Two identical hinge pins, left and right, let a robot's head tilt. 6,000 a year.

- Datum: the outer face of the bearing on each side; distances run inward.
- Bearing: 8 mm bore, 5 mm wide, inner ring 10.6 mm outside.
- Head arm: 3 mm aluminium sheet, reamed to 8.01 mm, from 13.6 to 16.6 mm. Retaining compound fixes the right pin in its arm.
- On the left, a pack of spring washers and a shim lies against the arm's inner face. It must be kept at 1.25 mm thick against 50 N, and be changeable.
- The left pin locates the head sideways; the right one must float in its bearing.
- Cables pass between the pins: stay within 22 mm.
- Allow 176 N across each pin, from arm to bearing.
- Fitted from outside.

One pin has to serve both sides, so I shape it for the left, where more is asked. It is turned from free-cutting steel, with shank, shoulder and groove in one chucking, so that they run true.

The shank is 7.99 mm and slides through bearing and arm. A head 10.4 mm across and 1.5 thick rests on the bearing's inner ring alone. A groove for a standard 8 mm circlip is placed so that the clip's face stands 17.85 mm in, which holds the washer pack at 1.25 mm. On the right the clip lies on the arm itself, and the pin's head then stands 1.25 mm off the bearing: that is the float. The retaining compound in the arm holds the pin there, as no washers press on its clip.

With 12.6 mm from the arm's middle to the bearing's, 176 N bends the shank to about 44 MPa. The groove lies beyond the arm, out of that bending.

CAD program (build123d, mm):

```python
"""Pivot. z is the left pin's distance from the head's middle: the datum, the bearing's outer face, lies at z = 27.1, and inward is toward z = 0."""

from build123d import *

COLUMN_X = 23
YOKE_T = 3
YOKE_X = COLUMN_X + YOKE_T
PIVOT_FLANGE_T = 1.1
PIVOT_OUT = YOKE_X + PIVOT_FLANGE_T
PIVOT_HEAD, PIVOT_HEAD_T, PIVOT_END = 10.4, 1.5, 7.2
PIVOT_SHANK = 7.99  # g6: it slides through its bearing, and the right one floats there
SHIM_T = 0.5
CLIP_GROOVE, CLIP_GROOVE_W = 7.6, 0.9  # DIN 471 for 8 mm
BRACKET_X = 13.5
FRICTION = (14, 8.2, 0.15, 0.6)  # two nested wave washers: outside, inside, sheet, working height
FRICTION_FROM = BRACKET_X - YOKE_T - FRICTION[3] - FRICTION[2]  # they lie on the left pivot, inside the arm
CLIP_FACE = FRICTION_FROM - SHIM_T
EXTERNAL_CIRCLIP_T = 0.8  # ring thickness
CLIP_FROM = CLIP_FACE - EXTERNAL_CIRCLIP_T  # the pivots' groove: the wave washers press the clip on this flank
CLIP_TO = CLIP_FROM + CLIP_GROOVE_W


def section(*points):
    """A half section through (radius, height) points, to be revolved about z."""
    return Face(Wire.make_polygon([(r, 0, z) for r, z in points]))


r, head, top = PIVOT_SHANK / 2, PIVOT_HEAD / 2, PIVOT_OUT + PIVOT_HEAD_T
with BuildPart() as pivot:
    revolve(section((0, PIVOT_END), (r - 0.4, PIVOT_END), (r, PIVOT_END + 0.4), (r, CLIP_FROM), (CLIP_GROOVE / 2, CLIP_FROM),
                    (CLIP_GROOVE / 2, CLIP_TO), (r, CLIP_TO), (r, PIVOT_OUT), (head, PIVOT_OUT), (head, top), (0, top)), Axis.Z)

result = pivot.part
```
